In a 100 µL pipette, this piece joins the thumb cap to the plunger rod and ends the dose. After 7.96 mm its lower end lands on a sleeve, then pushes it 4 mm further. The dose allows 0.064 mm of error in the stroke.

Heights in mm at rest, from the top of the washer on the rod's shoulder:
- Washer: 7 across. Above it the rod is M3, up to +7, for a 0.5 wave washer and a locknut, 5.5 across flats and 3.7 high, tightened with a socket spanner.
- Sleeve: top face at -37, from 6.7 to 13.4 across.
- Calibration nut around the path: bore 11.07 at -37, widening to 11.45 at -15.5. The sleeve rests against it from below; turning the nut shifts both by up to 1 mm either way, to set the stroke.
- Cap: ceiling at +7.8, bore 15, narrowing over the last 1 mm to 13.3 at the ceiling. Two lugs, 14 apart, catch at 0; the cap is tipped off by hand.

The thumb may push with 35 N. Autoclaved at 121 °C. Yearly need: 20,000.

The length from washer to lower rim sets the dose: 37 - 7.96 = 29.04 mm. Moulding can miss that by some 0.1 mm, more than the 0.064 mm allowed, so the stroke of each pipette is set with the nut. After that the length must not change. So I injection mould the stem in PPSU, which stays stiff in steam, and gate it at the head, away from that rim.

Below the head it is a tube, 11.2 mm across at the top and 10.7 mm at the rim, which clears the nut by about 0.15 mm a side when fully pressed. The rim's wall is 1.3 mm. Its area is π(5.35² - 4.05²) = 38 mm², so 35 N gives 0.9 MPa. Inside, the tube narrows to 7.6 mm, which still admits the washer.

A 2 mm floor is clamped between the two washers. The well above it is 10.4 mm wide, for the locknut and its spanner. The well's rim carries the cap 0.8 mm above the rod's end, so the thumb never presses on the rod directly.

The head is 14.6 mm across at its lower edge, where each lug catches by 0.3 mm. It narrows to 13.2 mm at the top, which gives the cap room to tip.

CAD program (build123d, mm):

```python
"""Button stem. Z = 0 is its lower rim; the washer's top, from which the brief counts, is at Z = 29.04."""

from math import pi, radians, tan
from build123d import *

DRAFT = 0.5
LEAN = tan(radians(DRAFT))
PLAY = 0.25
VOLUME = 100
PISTON_D = 4
STROKE = round(VOLUME / (pi * PISTON_D**2 / 4), 2)
ROD_SHOULDER_H = 140
ROD_THREAD = 3
WASHER_T = 0.5
FIRST_STOP_H = 103.5
CAP_H = 138.5
CAP_L = 12
STEM_R = 5.6
CAP_T = 2.2
STEM_HEAD_R, STEM_TOP_R, STEM_WELL_R, STEM_WALL, STEM_FLOOR = 7.3, 6.6, 5.2, 1.3, 2
STEM_H = FIRST_STOP_H + STROKE
STEM_FLOOR_H = ROD_SHOULDER_H + WASHER_T


def outline(*points, on=Plane.XZ):
    """A closed outline; on XZ it is the half section (r, z) of a round piece. A third number rounds that corner."""
    with BuildSketch(on) as sketch:
        with BuildLine():
            Polyline(*[point[:2] for point in points], close=True)
        make_face()
        for u, v, radius in (point for point in points if len(point) == 3):
            fillet(vertices().sort_by_distance((u, v))[0], radius)
    return sketch.sketch


floor, top = STEM_FLOOR_H - STEM_H, CAP_H + CAP_L - CAP_T - STEM_H
lean, hole_r = floor * LEAN, (ROD_THREAD + PLAY) / 2
head = [(STEM_R, floor - 0.8, 0.6), (STEM_HEAD_R, floor), (STEM_HEAD_R - 0.03, floor + 1.5), (STEM_TOP_R, top)]  # tapered, so that the cap can tip
well = [(STEM_WELL_R + 0.1, top), (STEM_WELL_R, floor + STEM_FLOOR, 0.6), (hole_r, floor + STEM_FLOOR), (hole_r, floor)]  # takes the nut and its socket spanner
with BuildPart() as part:
    revolve(outline((STEM_R - STEM_WALL - lean, 0), (STEM_R - lean, 0), *head, *well, (STEM_R - STEM_WALL - 2 * lean, floor, 0.3)))

result = part.part
```
